With its hull tube removed, an underwater vehicle's equipment tray sticks out forward from the tail and tends to droop. Two of these parts brace it from above, between two round PVC formers whose facing surfaces are 141 mm apart. They lie 43.5 mm above the hull's axis and 12 mm to either side, and must stay inside a 100.8 mm bore. An M3 screw enters each end through the former and reaches 6 mm past its face. The pull is estimated at 120 N in each. The space is dry, though a leak may wet it. Ten a year cover the whole output.

This is a tie rod, so a plain bar with a thread in each end is enough. I saw it to 141 mm from 6.35 mm aluminium 6061 bar. Sawn length matters more than finish, because it sets the distance between the formers and keeps them square.

Each end is tapped M3, 8 mm deep, so a screw that reaches 6 mm in tightens on the former and not on the bottom of the hole. The thread leaves 1.7 mm of wall. At that section 120 N gives 120 ÷ 24.6 mm² = 5 MPa, so the stock size is chosen for the thread and not for the load.

The bar's outer edge lies 48.3 mm from the hull's axis, inside the 50.4 mm radius that the tube sweeps. Aluminium also keeps weight low in a part that sits above the axis.

The model, in CadQuery:

```python
"""Stay."""

import cadquery as cq

PITCH = {2.5: 0.45, 3: 0.5, 4: 0.7, 5: 0.8, 10: 1.5, 12: 1}
NOSE_L = 230
BAND_L = 4
TUBE_L = 578
TUBE_S = NOSE_L + BAND_L
SPIGOT_L = 35
AFT_RING_S = TUBE_S + TUBE_L - SPIGOT_L
FORMER_T = 6
FORMER_STATIONS = (272, 624, AFT_RING_S - FORMER_T)
STAY_D = 6.35
STAY_S = FORMER_STATIONS[1] + FORMER_T
STAY_L = FORMER_STATIONS[2] - STAY_S


def drill_depth(m, depth):
    return depth + 2 * PITCH[m]


def drilled(d, depth):
    """What a blind drilled hole takes away, from z = 0 down."""
    return (
        cq.Workplane("XZ")
        .polyline([(0, 0), (d / 2, 0), (d / 2, -depth), (0, -depth - 0.3 * d)])
        .close()
        .revolve(360, (0, 0, 0), (0, 1, 0))
    )


def tapped(m, depth):
    thread = cq.Workplane("XY").circle(m / 2).extrude(-depth)
    return drilled(m - PITCH[m], drill_depth(m, depth)).union(thread)


ROD_TAP = 8
d = STAY_D
length = STAY_L
m = 3

hole = tapped(m, ROD_TAP)

rod = (
    cq.Workplane("XY")
    .circle(d / 2)
    .extrude(length)
    .cut(hole.rotate((0, 0, 0), (1, 0, 0), 180))
    .cut(hole.translate((0, 0, length)))
)

result = rod
```
